An encoder is driven from a motor shaft through a cross-slide coupling: two equal hubs, turned 90° to each other, with a floating plastic slider between them. Design the hub.

Each hub sits on a 6 mm shaft end with a flat 2.5 mm off the axis, 5 mm long. One shaft's tip stands 2 mm beyond its hub and centres the slider, so the middle must stay open. The slider is 18 mm across and 6.6 mm thick, with 0.4 mm of axial play to each hub. Its slots, at most 5.6 mm deep, will be milled slightly narrower than your driving faces so that it grips them; side faces must be true to 0.015 mm. The casting around leaves 20 mm clear.

Torque is 0.035 N m at up to 4,000 r/min. The encoder is fitted blind, so the parts must find each other. Two a motor, 12,000 a year.

Backlash matters here, strength hardly does: 0.035 N m on two lugs at 6.75 mm radius is 2.6 N each.

The hub is a disc 18 mm across and 5 mm thick with two lugs, 6 mm wide and 3.4 mm high. After the 0.4 mm of play they enter the slider by 3 mm, well short of its slot floor. Between them 9 mm is open for the 6 mm shaft tip.

Pressing and sintering in steel gives lugs and flatted bore in one stroke, which suits 12,000 a year. It does not give 0.015 mm, so the lugs' side faces are milled.

The bore has 0.05 mm of room all round for retaining compound, and the flat carries the drive. A 0.8 mm chamfer along the lugs' top edges leads them into the slots when the encoder goes on unseen.

The part in OpenSCAD (millimetres):

```openscad
// Coupling hub.

$fn = 96;

BOND = 0.05;
TAIL_D = 6;
TAIL_FLAT = 2.5;
COUPLING_D = 18;
COUPLING_HUB_L = 5;
LUG_W = 6;
LUG_H = 3.4;
LUG_GAP = 9;
LUG_LEAD = 0.8;
eps = 0.01;

module coupling_bore() {
    difference() {
        circle(r = TAIL_D / 2 + BOND);
        translate([TAIL_FLAT + BOND, -TAIL_D / 2])
            square(TAIL_D);
    }
}

// Lug cross-section: width along x, height along y, with lead-in chamfers
module lug_profile(width = LUG_W) {
    top = COUPLING_HUB_L + LUG_H;
    polygon([
        [-width / 2, 0],
        [width / 2, 0],
        [width / 2, top - LUG_LEAD],
        [width / 2 - LUG_LEAD, top],
        [-width / 2 + LUG_LEAD, top],
        [-width / 2, top - LUG_LEAD]
    ]);
}

module coupling_lugs() {
    difference() {
        rotate([90, 0, 90])
            linear_extrude(COUPLING_D + 2, center = true)
                lug_profile();
        translate([-LUG_GAP / 2, -COUPLING_D / 2, -eps])
            cube([LUG_GAP, COUPLING_D, COUPLING_HUB_L + LUG_H + 2 * eps]);
    }
}

module hub() {
    difference() {
        intersection() {
            cylinder(d = COUPLING_D, h = COUPLING_HUB_L + LUG_H + 1);
            union() {
                translate([-COUPLING_D / 2 - 2, -COUPLING_D / 2 - 2, -1])
                    cube([COUPLING_D + 4, COUPLING_D + 4, COUPLING_HUB_L + 1]);
                coupling_lugs();
            }
        }
        translate([0, 0, -eps])
            linear_extrude(COUPLING_HUB_L + 2 * eps)
                coupling_bore();
    }
}

hub();
```
